A magnet rotor for a servo motor needs a ring at each end. It supports the end of the glass bandage that holds the magnets, and it provides metal that can be drilled away for balancing.

Measured from the rotor pack's end face:
- Shaft seat: 22.06 mm, js5. The ring must be tight on it at 150 °C, with no other fixing.
- Magnets: 41.5 mm across, close to the end face. The ring must not short-circuit their field.
- Bandage: 0.3 mm thick, wound over magnets and ring together. Its edge must be protected from knocks when the rotor is slid into the motor.
- Stator bore: 43 mm; keep at least 0.4 mm of gap all round.
- Length available: 7 mm. The shaft's collar is placed to suit.
- Speed: 4,050 rpm.

Two to a motor: 24,000 a year.

Steel would carry the magnets' field from pole to pole, so the ring has to be non-magnetic. Brass C360 is also dense, which means small drillings correct a large imbalance, and it cuts quickly on a lathe from thick tube.

The bore is 22 H7. On the 22.06 mm seat the ring is at least 0.0345 mm tight. Brass outgrows steel by 9e-6 x 22 x 130 = 0.026 mm at 150 °C, so 0.009 mm still grips.

The ring is 5 mm thick. Its first 3.5 mm is 41.5 mm across, level with the magnets' crowns, and gives the bandage a support beyond their ends. The last 1.5 mm is a lip of 42.1 mm, flush with the bandage's outside. It shields the edge of the glass and leaves 0.45 mm to the stator. Chamfers of 0.4 mm at both ends of the bore start the press fit from either side.

The model, in CadQuery:

```python
"""End ring. z = 0 lies on the stack; the lip guards the edge of the bandage."""

import cadquery as cq

LEAD = 0.4  # lead-in chamfers
SEAT_D = 22
ROTOR_FLATS = 34
MAGNET_T = 3.75
ROTOR_D, BANDAGE_T = ROTOR_FLATS + 2 * MAGNET_T, 0.3
END_RING_T, END_RING_LIP = 5, 1.5

bore, r, lip = SEAT_D / 2, ROTOR_D / 2, END_RING_T - END_RING_LIP
ring = (
    cq.Workplane("XZ")
    .polyline([
        (bore + LEAD, 0),
        (r, 0),
        (r, lip),
        (r + BANDAGE_T, lip),
        (r + BANDAGE_T, END_RING_T - LEAD),
        (r + BANDAGE_T - LEAD, END_RING_T),
        (bore + LEAD, END_RING_T),
        (bore, END_RING_T - LEAD),
        (bore, LEAD),
    ])
    .close()
    .revolve(360, (0, 0), (0, 1))
)

result = ring
```
